One module in a toy robot's stack carries two speaker pods on stalks. This is its lower half, to be split from the upper half at the stalks' axis. Heights are from its underside.

- Split at 8.0, outer radius 31.5. The upper half's lip, radius 29.9, enters by 0.75. It is left out for a width of 13.4 at each stalk.
- Stalks leave at 0 and 180°. Each has a flare 9.4 across bearing at radius 31.6, then a six-sided neck 4.5 long within a 7.4 circle, then a disc 11.6 across and 2.6 thick. The neck's corners lie at 0, 65, 130, 180, 245 and 310° about X, from +Y towards +Z.
- A child may hang 20 N on a pod, 70 mm from the axis.
- Board: radius 29.7, underside at 2.0, bore 14.4. It is notched 13.8 wide from 24.2 outward at each stalk, and 4.8 across round each magnet boss, on radius 28.9.
- The module below has pockets 10.3 × 2.3 on radii 19.8, 23 and 26.2 at 300, 60 and 180°. It also has magnets at radius 29.1, at 0, 120 and 240°, and contacts every 30° from 15° on radius 13.5.
- Ours: matching magnets 2.6 × 3 with a 2 × 0.8 nose, 1.5 mm spring pins, two 2 mm screws at (0, ±16), an M6 bolt. 20,000 a year.

The pods set the strength. 20 N at 70 mm gives 20 × 38.4 = 768 N mm at the flare. Disc edge and flare edge are 10.5 mm apart across the stalk, so they press with about 73 N. A 1.5 mm wall alone is a poor anchor. A pad 13 mm wide and 3 mm thick backs it at each stalk, and disc and flare grip pad and wall between them with about 0.1 mm of play.

Half of the six-sided opening lies in each half of the case, so the stalk is laid in from above and cannot turn. It also pulls straight from the mould.

Polycarbonate is tough enough for this and is injection moulded, with a 1.2 mm floor. Tabs 2 mm high under the floor fit the pockets below with 0.15 mm at each side. The magnets drop in from inside, and a lip holds all but their noses. A ledge and the central hub carry the board at 2.0 mm, and the hub also takes the bolt's clamp.

The model, in CadQuery:

```python
"""Lower ring."""

import math
import cadquery as cq

FINE_DRAFT = 0.6  # ribs, bosses and bores
PLAY = 0.2  # between moulded pieces
SCREW_HOLE = 2.4
MODULE_R = 31.5
MODULE_EDGE = 0.3
CASE_WALL, TRAY_FLOOR, LIP = 1.5, 1.2, 1
TABS = [(19.8, 300), (23, 60), (26.2, 180)]  # radius and angle
TAB_L = 10
TAB_W = 2
TAB_H = 2
CONTACTS, CONTACT_R, CONTACT_ANGLE = 12, 13.5, 15
PIN_HOLE = 1.8
MAGNET_D, MAGNET_L, MAGNET_R, MAGNET_BOSS_D, MAGNET_BOSS_R = 2, 3, 29.1, 4.4, 28.9
MAGNET_BODY_D, MAGNET_NOSE, MAGNET_PLAY = 2.6, 0.8, 0.1  # stepped: it goes in from inside, and only its nose passes the face
CASE_SCREWS = [(0, 16), (0, -16)]
WAFER_D = 4
WAFER_SEAT = 0.7
RECESS_D, RECESS_DEPTH, NOTCH_D, CENTRE_HOLE = 14, 0.4, 2, 6.5
BOARD_Z = 2
POD_RING_H = 16
POD_TILT = 25
STALK_SEAT = 31.6
STALK_SEAT_D = 9.4
ROOT_KEY_R = 3.7
ROOT_NECK = 4.5
ROOT_D = 11.6
ROOT_PAD_W = 13


def lean(height, angle=FINE_DRAFT):
    return abs(height) * math.tan(math.radians(angle))


def polar(radius, angle):
    return radius * math.cos(math.radians(angle)), radius * math.sin(math.radians(angle))


CENTRE = [(0, 0)]
CONTACT_SPOTS = [polar(CONTACT_R, CONTACT_ANGLE + k * 360 / CONTACTS) for k in range(CONTACTS)]
MAGNET_ANGLES = (0, 120, 240)
MAGNET_SPOTS = [polar(MAGNET_R, angle) for angle in MAGNET_ANGLES]
MAGNET_BOSS_SPOTS = [polar(MAGNET_BOSS_R, angle) for angle in MAGNET_ANGLES]


def posts(spots, d, root, tip, draft=FINE_DRAFT):
    """Round bosses or cored holes between two heights, d across at the tip and wider by the draft at the root."""
    cone = cq.Solid.makeCone(
        d / 2 + lean(tip - root, draft), d / 2, abs(tip - root), cq.Vector(0, 0, root), cq.Vector(0, 0, tip - root)
    )
    return cq.Workplane("XY").pushPoints(spots).eachpoint(lambda loc: cone.moved(loc))


def holes(spots, d, z0, z1):
    """Short straight holes."""
    return cq.Workplane("XY", origin=(0, 0, z0)).pushPoints(spots).circle(d / 2).extrude(z1 - z0)


def lead_ins(spots, d, z, size=0.3):
    """Chamfers at the mouths of holes that open up at z."""
    return posts(spots, d - 2 * size, z, z - 2 * size, 45)


def tapered(x, y, length, width, root, tip):
    """A rib between two heights, length by width at its tip and larger by the draft at its root."""
    more = lean(tip - root)
    return (
        cq.Workplane("XY", origin=(x, y, root))
        .rect(length + 2 * more, width + 2 * more)
        .workplane(offset=tip - root)
        .rect(length, width)
        .loft(ruled=True)
    )


def arc_block(radius, angle, length, *corners):
    """A section swept for a length of arc, centred on an angle."""
    span = math.degrees(length / radius)
    return (
        cq.Workplane("XZ")
        .polyline(corners)
        .close()
        .revolve(span, (0, 0, 0), (0, 1, 0))
        .rotate((0, 0, 0), (0, 0, 1), angle - span / 2)
    )


# A module's bottom half, with a ledge for the board.
height = POD_RING_H / 2
bore = MODULE_R - CASE_WALL
edge = MODULE_R - lean(height)
ring = (
    cq.Workplane("XZ")
    .polyline([
        (0, 0),
        (edge - MODULE_EDGE, 0),
        (edge, MODULE_EDGE),
        (MODULE_R, height),
        (bore + 0.2, height),
        (bore, height - PLAY),
        (bore - lean(height), BOARD_Z),
        (bore - LIP, BOARD_Z),
        (bore - LIP - 0.1, TRAY_FLOOR),
        (0, TRAY_FLOOR),
    ])
    .close()
    .revolve(360, (0, 0, 0), (0, 1, 0))
)

# The face that looks down: tabs, board seats, magnet bosses, and holes for pins and screws.
for radius, angle in TABS:
    inner, outer, tip = radius - TAB_W / 2, radius + TAB_W / 2, -TAB_H
    ring = ring.union(
        arc_block(
            radius, angle, TAB_L,
            (inner, 0), (inner + 0.05, tip + 0.3), (inner + 0.35, tip),
            (outer - 0.35, tip), (outer - 0.05, tip + 0.3), (outer, 0),
        )
    )
ring = (
    ring.union(posts(CENTRE, RECESS_D + 4, 1, BOARD_Z))
    .union(posts(CASE_SCREWS, WAFER_D + 2.2, 1, BOARD_Z))
    .cut(holes(CASE_SCREWS, SCREW_HOLE, 0, BOARD_Z))
    .cut(posts(CASE_SCREWS, WAFER_D + 2 * PLAY, 0, WAFER_SEAT, 5))
    .union(posts(MAGNET_BOSS_SPOTS, MAGNET_BOSS_D, 1, MAGNET_L))
    .cut(posts(CENTRE, RECESS_D, 0, RECESS_DEPTH, 5))
    .cut(posts([(-RECESS_D / 2 - 0.3, 0)], NOTCH_D, 0, RECESS_DEPTH, 5))
    .cut(holes(CENTRE, CENTRE_HOLE, 0, BOARD_Z))
    .cut(holes(CONTACT_SPOTS, PIN_HOLE, 0, TRAY_FLOOR))
    .cut(lead_ins(CONTACT_SPOTS, PIN_HOLE, TRAY_FLOOR))
)

# Keyed openings, each with a raised seat for the stalk's flare and a pad for its root's disc.
seam, pad_x, seat = POD_RING_H / 2, STALK_SEAT - ROOT_NECK, STALK_SEAT_D / 2
pad = tapered(pad_x + 1.6, 0, 3, ROOT_PAD_W, TRAY_FLOOR - 0.5, seam)
blend = (
    cq.Workplane("XY", origin=(0, 0, seam))
    .polyline([(MODULE_R - 1, 0), (STALK_SEAT + 0.02, 0), (STALK_SEAT - 0.04, seat), (MODULE_R - 1, seat + 1.4)])
    .close()
    .revolve(180, (0, 0, 0), (-1, 0, 0))
)
root_depth = ROOT_D / 2 + 0.4
root_room = (
    cq.Workplane("XY")
    .box(4, ROOT_D, root_depth, centered=(True, True, False))
    .translate((pad_x - 2, 0, seam - root_depth))
)
for angle in (0, 180):
    ring = (
        ring.union(pad.rotate((0, 0, 0), (0, 0, 1), angle))
        .union(blend.rotate((0, 0, 0), (0, 0, 1), angle))
        .cut(root_room.rotate((0, 0, 0), (0, 0, 1), angle))
    )

# The six-sided neck of a stalk, across x. Its corners lie in the partings of both the pod and the ring.
root_key = [
    polar(ROOT_KEY_R + 0.1, angle + half) for half in (0, 180) for angle in (0, 90 - POD_TILT, 180 - 2 * POD_TILT)
]
for way in (1, -1):
    ring = ring.cut(
        cq.Workplane("YZ", origin=(way * (pad_x - 1), 0, seam))
        .polyline(root_key)
        .close()
        .extrude(way * (ROOT_NECK + 2))
    )

# Three stepped pockets that open at the back; the lip at the face takes the magnets' pull.
ring = ring.cut(holes(MAGNET_SPOTS, MAGNET_D + MAGNET_PLAY, 0, MAGNET_NOSE)).cut(
    posts(MAGNET_SPOTS, MAGNET_BODY_D + MAGNET_PLAY, POD_RING_H / 2, MAGNET_NOSE)
)

result = ring
```
